This part joins motor, brake and wave generator in a robot joint and runs at 3,790 rpm round a slowly turning cable tube 10.7 mm across. Along the axis from the output face, in mm: a seal on 14 diameter near 1; the wave generator, bore 19 with two flats 17.9 apart, from 5 to 15.5, held by a 1.2 circlip in front; a grease seal on 20 diameter between 29.5 and 33.5; 20 mm bore bearings at 34.5 to 41.5 and 77.7 to 84.7; the magnet ring, bore 23, from 47 to 71; the brake hub, bore 19 with the same flats, from 85.5 to 99.3; and an encoder disc, bore 15, from 100 to 103.2. The brake's 1.6 N m is the highest torque. The yearly need is 1,000.

Seven seats have to run true on one axis, so this is a single piece of 42CrMo4, turned, with its seats ground afterwards. The steel can be hardened where the grease seal's lip rubs.

A 12 mm bore clears the cable tube by 0.65 mm all round. Torque hardly matters: 1,600 N mm on the section within the flats gives about 2 MPa.

Diameters step down from the middle, so everything slides on from its own end. The magnet ring stops on a 27 mm collar. Both bearings press onto 20.01 mm journals against the 23 mm steps. The wave generator stops where 19 mm meets 20 mm, with a circlip groove in front of it.

Two flats, 17.8 mm across, drive the wave generator, and a second pair drives the brake hub. They need one simple milling cut each side and no keys.

The model, in FreeCAD:

```python
"""Large rotor shaft."""

import math
import FreeCAD as App
import Part
from FreeCAD import Vector

LEAD, BREAK = 0.5, 0.3  # lead-in chamfer, broken edge
SLIP = 0.03
GEAR_AT = 4
SHAFT_AT, SHAFT_BORE, SHAFT_END, FLATS_LESS = 2.5, 12, 15, 1.2
NOSE_AT = -0.5
NOSE_D = 14
CLIP = (1.3, 18)  # DIN 471, for a 19 mm shaft: width and diameter of the groove
SPRING_GAP = 0.8
FLOAT = 0.3
PLATE_LIP = 0.9

spline_width, race_width, hat = 7.5, 15.5, 3
stack, end_turns = 24, 5
journal, bearing_width, seal_width = 20, 7, 4
brake_height = 15

race_at = GEAR_AT + spline_width
gear_seat = race_at + race_width + hat
wave_at = GEAR_AT + 1
wave_end = race_at + 4
hub_r = journal / 2 - 0.5
rotor_r = journal / 2 + 1.5
front_bearing = gear_seat + seal_width + 0.5
web_end = front_bearing + bearing_width
stack_at = web_end + 0.5 + end_turns
plate_at = stack_at + stack + end_turns + 0.5
rear_bearing = plate_at + PLATE_LIP + FLOAT
brake_at = rear_bearing + bearing_width + SPRING_GAP
brake_top = brake_at + brake_height


def section(points):
    """The face inside a closed profile, ready to revolve about z.
    A point's third number is a chamfer or, if negative, a radius. Such corners are square."""
    path = []
    for before, (r, z, *size), after in zip(points[-1:] + points, points, points[1:] + points[:1]):
        here = Vector(r, 0, z)
        if not size:
            path.append((here, here, None))
            continue
        back = (Vector(before[0], 0, before[1]) - here).normalize()
        on = (Vector(after[0], 0, after[1]) - here).normalize()
        reach = abs(size[0])
        start, end = here + back * reach, here + on * reach
        if size[0] > 0:
            corner = Part.LineSegment(start, end)
        else:
            middle = here + (back + on) * (reach * (1 - math.sqrt(0.5)))
            corner = Part.Arc(start, middle, end)
        path.append((start, end, corner.toShape()))
    edges = []
    last = path[-1][1]
    for start, end, corner in path:
        edges.append(Part.LineSegment(last, start).toShape())
        if corner:
            edges.append(corner)
        last = end
    return Part.Face(Part.Wire(edges))


# (radius, from, to) of the ground seats: nose, wave generator, front journal, magnet rotor, rear journal, brake hub, encoder disc
journal_r, hub_seat_r = journal / 2 + 0.005, hub_r - SLIP / 2
nose = (NOSE_D / 2, NOSE_AT, SHAFT_AT)
wave = (hub_seat_r, SHAFT_AT, wave_end)
front = (journal_r, wave_end, web_end)
rotor = (rotor_r - SLIP / 2, stack_at, rear_bearing)
rear = (journal_r, rear_bearing, brake_at - 0.3)
hub = (hub_seat_r, brake_at - 0.3, brake_top - 1)
disc = (SHAFT_END / 2 - SLIP / 2, brake_top - 1, brake_top + 2.5)

collar, collar_at = rotor_r + 2, web_end + 1.5
outside = [(nose[0], nose[1], LEAD), (nose[0], nose[2]),
           (wave[0], wave[1], BREAK), (wave[0], wave[2]),
           (front[0], front[1], BREAK), (front[0], front[2]),
           (rotor_r, front[2]), (rotor_r, collar_at, -LEAD),
           (collar, collar_at, BREAK), (collar, rotor[1], BREAK),
           (rotor[0], rotor[1], -LEAD), (rotor[0], rotor[2], BREAK)]
for r, z0, z1 in (rear, hub, disc):
    outside += [(r, z0), (r, z1, BREAK)]
inside = [(SHAFT_BORE / 2, disc[2]), (SHAFT_BORE / 2, nose[1])]
shaft = section(outside + inside).revolve(Vector(0, 0, 0), Vector(0, 0, 1), 360)

# clip groove
width, d = CLIP
groove = Part.makeCylinder(hub_r + 1, width, Vector(0, 0, wave_at - width))
groove = groove.cut(Part.makeCylinder(d / 2, width, Vector(0, 0, wave_at - width)))
shaft = shaft.cut(groove)

# Half the width over the flats that drive the wave generator and the brake hub, and where each pair runs
half = hub_r - FLATS_LESS / 2
runs = [(SHAFT_AT, wave_end - 0.5), (brake_at + 0.5, brake_top - 1)]
for start, end in runs:
    for y in (half, -half - 4):
        shaft = shaft.cut(Part.makeBox(journal, 4, end - start, Vector(-journal / 2, y, start)))

result = shaft.removeSplitter()
Part.show(result)
```
